- Turns a plain M6 hexagon screw into one that is tightened by finger and thumb. Two per machine, so 6,000 a year.
- The screw is M6 × 16, head 10 mm across flats and 4 mm high. It may not turn or pull out of this part.
- The part's face clamps a 2 mm sliding plate, over a slot 7.5 mm wide, against a frame with M6 threads 12.5 mm deep.
- A crank arm sweeps past 17.5 mm to one side of the screw's axis.
- It is loosened and tightened at each change of cable size, often with dusty or greasy fingers.

A plastic head moulded round the screw grips its hexagon without any further fastening. At 6,000 a year an injection mould pays, and PA6 is tough enough for a small knob that gets knocked.

The head is 14.5 mm across, so it bears well on both sides of the 7.5 mm slot and stays far from the crank. The screw's head lies 3.5 mm above the clamping face. That plastic carries the clamping force, and 10.5 mm of thread is left to enter the frame beyond the plate. About 1.4 mm of wall remains outside the hexagon's corners, and 3.5 mm covers it under the domed top.

Thirty ribs, standing out about 0.5 mm, give greasy fingers a hold. The sides and ribs taper by about 1° toward the dome, so the part leaves the cavity straight along the screw's axis.

CAD program (FreeCAD, mm):

```python
"""Thumb head."""

from math import asin, cos, pi, radians, sin, tan

import FreeCAD as App
import Part
from FreeCAD import Vector

M6 = 6
THUMB_D, THUMB_L, THUMB_DOME, RIBS, RIB_D = 14.5, 9, 2, 30, 1.2
THUMB_BOLT_L, THUMB_SINK, DRAFT = 16, 3.5, 1  # the bolt's head lies so deep in the plastic
ORIGIN, Z = Vector(0, 0, 0), Vector(0, 0, 1)


def turned(*profile):
    """A solid of revolution about Z, from (radius, height) corners."""
    points = [Vector(r, 0, z) for r, z in profile]
    return Part.Face(Part.makePolygon(points + points[:1])).revolve(ORIGIN, Z, 360)


def hex_blank(across_flats, height):
    """A hexagon with its corners chamfered at 30 degrees."""
    r, drop = across_flats / 2, 2 * tan(radians(30))
    corner = r / cos(radians(30))
    points = [Vector(corner * cos(i * pi / 3), corner * sin(i * pi / 3), 0) for i in range(6)]
    prism = Part.Face(Part.makePolygon(points + points[:1])).extrude(Vector(0, 0, height))
    limits = turned((0, 0), (r, 0), (r + 2, drop), (r + 2, height - drop), (r, height), (0, height))
    return prism.common(limits).removeSplitter()


def thumb_body():
    lean = THUMB_L * tan(radians(DRAFT))
    top_r = THUMB_D / 2 - lean
    dome_r = (top_r**2 + THUMB_DOME**2) / (2 * THUMB_DOME)
    half = asin(top_r / dome_r) / 2
    apex = Vector(0, 0, THUMB_L + THUMB_DOME)
    middle = Vector(dome_r * sin(half), 0, apex.z - dome_r * (1 - cos(half)))
    rim = Vector(top_r, 0, THUMB_L)
    sides = Part.makePolygon([apex, ORIGIN, Vector(THUMB_D / 2, 0, 0), rim])
    dome = Part.Arc(rim, middle, apex).toShape()
    body = Part.Face(Part.Wire(sides.Edges + [dome])).revolve(ORIGIN, Z, 360)

    rib = Part.makeCone(RIB_D / 2, RIB_D / 2 - lean / 1.5, THUMB_L - 0.5, Vector(THUMB_D / 2 - lean / 2, 0, 0))
    ribs = [rib.rotated(ORIGIN, Z, i * 360 / RIBS) for i in range(RIBS)]
    return body.multiFuse(ribs).removeSplitter()


def shank(d, length):
    return turned((0, 0), (0, -length), (d / 2 - 0.6, -length), (d / 2, 0.6 - length), (d / 2, 0))


def make_thumb_bolt():
    return hex_blank(10, 4).fuse(shank(M6, THUMB_BOLT_L)).removeSplitter()


bolt = make_thumb_bolt().translated(Vector(0, 0, THUMB_SINK))
result = thumb_body().cut(bolt).removeSplitter()
Part.show(result)
```
